- Job: passes the thrust of a ball nut to the lift carriage of a wafer robot.
- Datum: the screw's axis, upright, and the upper face of the nut's flange, z = 0.
- Nut: body 28 in diameter, rising 47 above the flange. Four M5 screws come up through the flange at 45 degrees on a 38 circle.
- Carriage: flat upright face 19 ahead of the axis. Four M5 screws come through it at 20 to either side, z = 24 and 37.
- Room: the bracket runs in a channel 54 wide, whose floor is 21.5 behind the axis.
- Thrust, up or down: 718 N rated. At the motor's peak, 3.8 N m × 2π × 0.9 / 0.010 m = 2,150 N.
- The screw is held at both ends and must not be forced sideways.
- Moves 300 at up to 500 mm/s. Quantity: 300 a year.

The thrust acts 19 from the carriage's face, so the bracket must resist tipping as well as sliding. I make it a solid block of 6061-T6, milled to 38 × 51 × 44. That leaves 1.5 at each side of the channel and 2.5 behind.

With 2,150 N upward the block tips about its top edge with 2,150 × 19 = 40,850 N mm. The lower pair of face screws, 20 below that edge, then takes about 910 N each, which M5 threads 11 deep can carry.

The nut's own threads are 12 deep from below. Their drillings end 7.9 under the lower face screws, so the two sets do not meet.

The bore is 28.5 round a 28 body. It deliberately does not centre the nut: the nut settles on the screw's line before its flange is tightened, and the screw is not bent.

The model, in build123d:

```python
"""Nut bracket."""

import math
from types import SimpleNamespace
from build123d import *

UP, DOWN = 1, -1
CENTRE = [(0, 0)]


def polar(radius, angle, about=(0, 0)):
    return about[0] + radius * math.cos(math.radians(angle)), about[1] + radius * math.sin(math.radians(angle))


def circle_of(diameter, count, start=0, about=(0, 0)):
    return [polar(diameter / 2, start + 360 * k / count, about) for k in range(count)]


def grid(xs, ys):
    return [(x, y) for x in xs for y in ys]


def pair(offset, middle=0):
    return middle - offset, middle + offset


PITCH = {2.5: 0.45, 3: 0.5, 4: 0.7, 5: 0.8, 6: 1}
LEAD_IN = 0.5  # chamfer on bores and spigots
BALL_NUT = SimpleNamespace(d=28, length=57, flange=48, thick=10, flats=40, bolts=38)  # flange to DIN 69051-5
NUT_Z, NUT_BRACKET = -110, (38, 51, 44)
NUT_SCREWS = circle_of(BALL_NUT.bolts, 4, 45)
NUT_BRACKET_SCREWS = grid(pair(20), [NUT_Z + 24, NUT_Z + 37])


def rod(d, z0, z1, at=CENTRE, on=Plane.XY, mode=Mode.ADD):
    """Cylinders between two levels of the plane `on`."""
    with Locations(*[on.location * Pos(x, y, (z0 + z1) / 2) for x, y in at]):
        Cylinder(d / 2, abs(z1 - z0), mode=mode)


def bore(d, z0, z1, at=CENTRE, on=Plane.XY):
    rod(d, z0, z1, at, on, Mode.SUBTRACT)


def tap(size, z, depth, at=CENTRE, on=Plane.XY):
    """Blind tapped holes from level z; the drill goes two pitches further. A negative depth goes down."""
    bore(size, z, z + depth, at, on)
    bore(size - PITCH[size], z, z + depth + math.copysign(2 * PITCH[size], depth), at, on)


def lead_in(d, mouth, way, at=CENTRE, on=Plane.XY):
    """Chamfers the mouth of a bore that runs `way` from it."""
    with Locations(*places(at, mouth, way, on)):
        Cone(d / 2, d / 2 + LEAD_IN, LEAD_IN, align=(Align.CENTER, Align.CENTER, Align.MAX), mode=Mode.SUBTRACT)


def places(at, z, way=DOWN, on=Plane.XY):
    """Where screws stand: heads at level z, shanks pointing `way`."""
    return [on.location * Pos(x, y, z) * Rot(180 * (way == UP), 0, 0) for x, y in at]


def slab(face, z0, z1, on=Plane.XY, mode=Mode.ADD):
    """A flat outline extruded between two levels of the plane `on`."""
    extrude(on.offset(min(z0, z1)).location * face, amount=abs(z1 - z0), dir=on.z_dir, mode=mode)


def joined(bends):
    """A face from corners, each one point or the three points of an arc, with straight lines between."""
    edges = []
    for bend, following in zip(bends, bends[1:] + bends[:1]):
        if len(bend) == 3:
            edges.append(Edge.make_three_point_arc(*bend))
        if (Vector(bend[-1]) - Vector(following[0])).length > 1e-6:
            edges.append(Edge.make_line(bend[-1], following[0]))
    return Face(Wire(edges))


def outline(*corners):
    """A polygon through (x, y) or (x, y, corner radius)."""
    bends = []
    for k, corner in enumerate(corners):
        here = Vector(corner[:2])
        if len(corner) == 2 or not corner[2]:
            bends.append([here])
            continue
        back, ahead = ((Vector(corners[(k + step) % len(corners)][:2]) - here).normalized() for step in (-1, 1))
        half = math.acos(back.dot(ahead)) / 2
        run, bulge = corner[2] / math.tan(half), corner[2] / math.sin(half) - corner[2]
        bends.append([here + back * run, here + (back + ahead).normalized() * bulge, here + ahead * run])
    return joined(bends)


def oblong(xs, ys, radius=0):
    return outline((xs[0], ys[0], radius), (xs[1], ys[0], radius), (xs[1], ys[1], radius), (xs[0], ys[1], radius))


def lowered(points, level):
    return [(u, z - level) for u, z in points]


deep, wide, high = NUT_BRACKET
with BuildPart() as bracket:
    slab(oblong(pair(deep / 2), pair(wide / 2)), 0, high)
    bore(BALL_NUT.d + 0.5, 0, high)
    lead_in(BALL_NUT.d + 0.5, 0, UP)
    tap(5, 0, 12, NUT_SCREWS)
    tap(5, deep / 2, -11, lowered(NUT_BRACKET_SCREWS, NUT_Z), Plane.YZ)

result = bracket.part
```
